- Ties two parallel bricks together halfway up a toy crane's mast. One tie goes under the pair and one goes on top; both must be the same piece.
- The bricks are one stud wide, their middle lines 8 mm apart. On top they have studs 4.84 mm across and 1.7 mm high, at 8 mm pitch. Underneath they have sockets 4.8 mm wide.
- Mast uprights on both sides leave 16.2 mm of width. Up to 48 mm of length is free.
- A push of about 1 N at the mast head tips the crane, so the hands that pull pieces apart are the real load.
- Standard plate height is 3.2 mm. Pupils reuse the piece, also with 4.7 mm axles stood upright through it.
- 100,000 a year.

One piece has to work from above and from below, so it has studs on top and sockets underneath. Two rows of four studs hold each brick at four points. The plate measures 31.8 x 15.8 mm and clears the uprights by 0.2 mm a side.

Injection-moulded ABS gives the slight spring that the grip needs: 4.84 mm studs in 4.8 mm sockets. The underside is 2.2 mm deep under a 1 mm roof, so a 1.7 mm stud never touches bottom. These short gripping faces have no draft.

Three tubes stand between the stud positions and press the studs against the 1.5 mm walls. A 4.9 mm hole through each lets an axle pass. A plain tube that just touched the studs would be 6.5 mm across, with a wall of 0.8 mm. I make the tubes 7 mm and scallop them where the studs sit, so the wall is thin only there.

The part in FreeCAD (millimetres):

```python
"""Plate 2x4."""

import math

import FreeCAD as App
import Part
from FreeCAD import Vector

DRAFT = 0.5
GRIP = 0.04  # interference of a stud in its socket
PITCH = 8
GAP = 0.2  # between neighbouring pieces
PLATE_H = 3.2
ROOF = 1.0
SOCKET = 4.8  # between the walls, tubes and pegs under a brick
STUD_D, STUD_H = SOCKET + GRIP, 1.7
HOLE_D = 4.9
TUBE_D = 7  # under a plate, scalloped for the studs


def grid(nx, ny, z=0):
    return [
        Vector((i - (nx - 1) / 2) * PITCH, (j - (ny - 1) / 2) * PITCH, z)
        for i in range(nx)
        for j in range(ny)
    ]


def rectangle(length, width, z):
    x, y = length / 2, width / 2
    return Part.makePolygon(
        [Vector(-x, -y, z), Vector(x, -y, z), Vector(x, y, z), Vector(-x, y, z), Vector(-x, -y, z)]
    )


def stud(p):
    r = STUD_D / 2
    body = Part.makeCylinder(r, STUD_H - 0.2, p)
    tip = Part.makeCone(r, r - 0.2, 0.2, p + Vector(0, 0, STUD_H - 0.2))
    return body.fuse(tip)


def sockets(long, wide, depth):
    """The room under a plate: studs are gripped between its walls and its tubes."""
    length, width = (long - 1) * PITCH + SOCKET, (wide - 1) * PITCH + SOCKET
    room = Part.makeBox(length, width, depth, Vector(-length / 2, -width / 2, 0))
    scallops = [Part.makeCylinder(SOCKET / 2, depth, p) for p in grid(long, wide)]
    for p in grid(long - 1, 1):
        tube = Part.makeCylinder(TUBE_D / 2, depth, p)
        room = room.cut(tube.cut(scallops))
    return room


def blank(long, wide, height):
    length, width = long * PITCH - GAP, wide * PITCH - GAP
    inset = 2 * height * math.tan(math.radians(DRAFT))
    bottom = rectangle(length, width, 0)
    top = rectangle(length - inset, width - inset, height)
    return Part.makeLoft([bottom, top], True, True)


long = 4
wide = 2

part = blank(long, wide, PLATE_H)
part = part.cut(sockets(long, wide, PLATE_H - ROOF))
part = part.multiFuse([stud(p) for p in grid(long, wide, PLATE_H)])
part = part.cut([Part.makeCylinder(HOLE_D / 2, PLATE_H, p) for p in grid(long - 1, 1)])

result = part.removeSplitter()
Part.show(result)
```
